A bare copper coil stands round a plasma tube at up to 12 kV and 13.56 MHz. Three insulating posts hold it, each at its own angle. Design the one described here. Radii are from the tube's axis, heights from the aluminium lid below.

- Coil: tube Ø8 mm, mean radius 122 mm, about 0.5 kg with its water. At this post its three turns pass at heights of 112, 128 and 144 mm.
- Lid: an M6 thread at radius 158 mm.
- Cap above: underside at 240 mm. A fixed steel pin of Ø8 mm points down from it at radius 132 mm and ends at 228 mm.
- Earthed screen at radius 98 mm; cooling groove in the lid out to 114 mm.
- The post is fixed first. The coil then slides into it sideways, and the cap comes down last. It may warm by 60 K and must carry none of the cap's load.
- 160 a year.

PTFE loses little power at 13.56 MHz and stands the heat. It also creeps and grows a lot, and that shapes the post.

It is milled from plate 16 mm thick. The upright is 28 mm deep and begins at radius 116 mm, clear of the cooling groove. Three slots, 8.8 mm high, open toward the tube, so the coil's turns slide into them sideways. Between them 7.2 mm of material remains. A turn climbs 0.33 mm across the post's 16 mm, so its 8 mm tube needs 8.34 mm. In slots 8.3 mm high it would bind, for want of 0.04 mm.

The foot is 19.7 mm high, with an 8.2 mm hole for a shoulder screw 20 mm long. The screw tightens on its own shoulder and not on plastic that would creep. A foot as high as the shoulder is long would leave no room for that: 60 K adds 0.14 mm, which the head would squeeze. This one leaves 0.3 mm under the head when it is cold, and 0.16 mm when it is warm.

The top ends at 238 mm, 2 mm below the cap. At about 0.029 mm a kelvin, that gap takes 70 K. An 8.2 mm hole slides on the cap's pin, with 4 mm left below its tip. The pin steadies the post sideways and puts no weight on it.

CAD program (OpenSCAD, mm):

```openscad
// First comb, the post described here. The origin lies on the lid's top, on the pin's axis, 132 from the tube's axis; x points away from the tube, z up.

$fn = 96;
eps = 0.01;

SHOULDER_SCREW = [8, 20];
QUARTZ_H = 240;
COMB_R = 132;
COIL_D = 244;
COIL_TUBE = 8;
COIL_PITCH = 16;
COIL_TURNS = 3;
COIL_Z = 100;
COMB_ANGLE = 270;
COMB_H = QUARTZ_H - 2;  // a comb ends below the cap, and slides on its dowel
COMB_SCREW_X = 26;
COMB_PIN = [8, 12];  // size, and reach below the cap

first = COIL_Z + COIL_PITCH * COMB_ANGLE / 360;
shoulder = SHOULDER_SCREW[0];
length = SHOULDER_SCREW[1];
foot = length - 0.3;  // lower than the shoulder is long, with room to grow under the screw's head
bore = COMB_PIN[0] + 0.2;
floor_z = QUARTZ_H - COMB_PIN[1] - 4;

// A slot along x, centred, with its round ends' centres a separation apart.
module slot(separation, height) {
    hull()
        for (side = [-1, 1])
            translate([side * separation / 2, 0])
                circle(d = height);
}

module profile() {
    difference() {
        // the inner corner above the foot has a radius of 3
        offset(r = -3) offset(delta = 3)
            polygon([[-16, 0], [36, 0], [36, foot], [12, foot], [12, COMB_H], [-16, COMB_H]]);
        for (turn = [0 : COIL_TURNS - 1])
            translate([COIL_D / 2 - COMB_R - 6, first + COIL_PITCH * turn])
                slot(12, COIL_TUBE + 0.8);  // a turn climbs 0.33 across the comb
    }
}

// The dowel's blind bore, with a conical bottom.
module pin_bore() {
    rotate_extrude()
        polygon([
            [0, floor_z - 0.3 * bore],
            [bore / 2, floor_z],
            [bore / 2, COMB_H + eps],
            [0, COMB_H + eps]
        ]);
}

difference() {
    rotate([90, 0, 0])
        linear_extrude(height = 16, center = true)
            profile();

    // the screw is tight on its shoulder, and not on the plastic
    translate([COMB_SCREW_X, 0, -eps])
        cylinder(d = shoulder + 0.2, h = foot + 2 * eps);

    pin_bore();  // with room for the comb to grow when it is warm
}
```
